At the top of each folding leg of a drone, a joint piece links the leg tube to a clevis on the frame; 160 are needed a year. With the pivot as datum, x outward and y up, the clevis has a slot 24 mm wide under a roof at y 32, a 12 mm pivot screw at the origin, and holes for one 12 mm lock pin at (−70, 20), used when the leg stands 12.8° outward of vertical, and at (−24, −7), used when it is folded 75° further out; the piece must stop the leg in both positions so that the pin goes in. The leg is a tube 40 outside and 34 inside that starts 40 mm from the pivot, with a 5.5 mm cross hole at 62, and a hard landing bends it outward with up to 1.5 kN m.

The pin at the far hole is 73 mm from the pivot, so a hard landing loads it with 1,500/0.0728 = 20.6 kN. That, and the leg's bending, call for 7075. The piece is milled from solid: the spigot on end, then the lever from both sides.

The flat part is 23.8 thick, 0.2 less than the slot. A lever reaches to the standing hole with 12 mm of metal round its centre, so its edge touches the roof just as the holes line up. A short heel does the same at the end of the fold, and a second eye takes the pin there. Across the pivot hole the section is 40 deep, and 1.5 kN m gives about 240 MPa.

The spigot is 33.8 across and fills the tube for 60 mm, behind a collar flush with the tube. Where it enters it sees at most 400 MPa, against a yield near 500. The bolt's hole runs parallel to the pivot, through the middle, where bending stress is low.

CAD program (build123d, mm):

```python
"""Leg knuckle."""

import math
from build123d import *

BOND = 0.1  # play of a bonded seat
LEG_X, LEG_Z, SKID_X, FOOT_R = 323, 687, 474, 20
LEG_SPLAY = math.degrees(math.atan2(SKID_X - LEG_X, LEG_Z - FOOT_R))
LEG_FOLD = 75
LEG_PIN_D = 12
CLEVIS_SLOT = 24
LEVER, LEVER_R, KNUCKLE_R, HEEL_AT, HEEL_R, KNUCKLE_T = (-70, 20), 12, 20, 30, 6, CLEVIS_SLOT - 0.2  # pinned at the lever's end, the leg stands
LEG_STOW_AT, EYE_R = (-24, -7), 10  # here the same pin holds the leg folded
CLEVIS_ROOF = LEVER[1] + LEVER_R
LEG_D, LEG_WALL, COLLAR_AT, LEG_TOP, SPIGOT_END, LEG_BOLT_AT = 40, 3, 34, 40, 100, 62
CLEAR = {3: 3.4, 4: 4.5, 5: 5.5, 6: 6.6, 8: 9, 10: 11, 12: 12.5}
EDGE, INSIDE_R = 0.5, 5.5  # lead-in chamfer; inside corner that a cutter of 10 leaves


def polar(radius, angle):
    return radius * math.cos(math.radians(angle)), radius * math.sin(math.radians(angle))


def turn(point, angle):
    c, s = polar(1, angle)
    return point[0] * c - point[1] * s, point[0] * s + point[1] * c


def rounded(corners, radius=0):
    """A flat outline through corners (x, y) or (x, y, corner radius)."""
    points, runs = [Vector(*c[:2]) for c in corners], []
    for i, corner in enumerate(corners):
        r = corner[2] if len(corner) > 2 else radius
        a, b = (points[i - 1] - points[i]).normalized(), (points[(i + 1) % len(points)] - points[i]).normalized()
        half = math.acos(a.dot(b)) / 2
        leg, rise = r / math.tan(half), r / math.sin(half) - r
        runs.append((points[i] + a * leg, points[i] + (a + b).normalized() * rise if r else None, points[i] + b * leg))
    return from_arcs(runs)


def wrapped(circles):
    """The outline of a band drawn anticlockwise round circles (x, y, radius)."""
    ways = [math.degrees(math.atan2(b[1] - a[1], b[0] - a[0]) - math.acos((a[2] - b[2]) / math.dist(a[:2], b[:2]))) for a, b in zip(circles, circles[1:] + circles[:1])]
    runs = []
    for i, (x, y, r) in enumerate(circles):
        start, mid, end = (Vector(x, y) + Vector(*polar(r, ways[i - 1] + (ways[i] - ways[i - 1]) % 360 * t)) for t in (0, 0.5, 1))
        runs.append((start, mid if r else None, end))
    return from_arcs(runs)


def from_arcs(runs):
    with BuildSketch() as flat:
        with BuildLine():
            for (start, mid, end), following in zip(runs, runs[1:] + runs[:1]):
                if mid is not None:
                    ThreePointArc(start, mid, end)
                Line(end, following[0])
        make_face()
    face = flat.face()
    return face if face.normal_at().Z > 0 else -face


KNUCKLE_LEVER, KNUCKLE_EYE = turn(LEVER, -LEG_SPLAY), turn(LEG_STOW_AT, -LEG_SPLAY - LEG_FOLD)
KNUCKLE_HEEL = polar(HEEL_AT, math.degrees(math.asin((CLEVIS_ROOF - HEEL_R) / HEEL_AT)) - LEG_FOLD - LEG_SPLAY)
SPIGOT_D = LEG_D - 2 * LEG_WALL - 2 * BOND


def knuckle_outline():
    """About the pivot; the leg runs down -Y. The lever stops it open and the heel folded, each with its hole in line for the pin."""
    with BuildSketch() as flat:
        add(wrapped([(*KNUCKLE_LEVER, LEVER_R), (0, 0, KNUCKLE_R), (*KNUCKLE_HEEL, HEEL_R), (0, 0, KNUCKLE_R), (*KNUCKLE_EYE, EYE_R)]))
        Rectangle(LEG_D, COLLAR_AT, align=(Align.CENTER, Align.MAX))
        fillet([v for v in flat.vertices() if abs(abs(v.X) - LEG_D / 2) < 0.01 and -COLLAR_AT + 1 < v.Y < -1], INSIDE_R)
    return flat.sketch


with BuildPart() as knuckle:
    extrude(knuckle_outline(), KNUCKLE_T / 2, both=True)
    r = SPIGOT_D / 2
    revolve(rounded([(0, -COLLAR_AT), (LEG_D / 2, -COLLAR_AT), (LEG_D / 2, -LEG_TOP), (r, -LEG_TOP), (r, 2 * EDGE - SPIGOT_END), (r - 2 * EDGE, -SPIGOT_END), (0, -SPIGOT_END)]), Axis.Y)
    with Locations((0, 0), KNUCKLE_LEVER, KNUCKLE_EYE):
        Hole(LEG_PIN_D / 2)
    with Locations((0, -LEG_BOLT_AT)):
        Hole(CLEAR[5] / 2)

result = knuckle.part
```
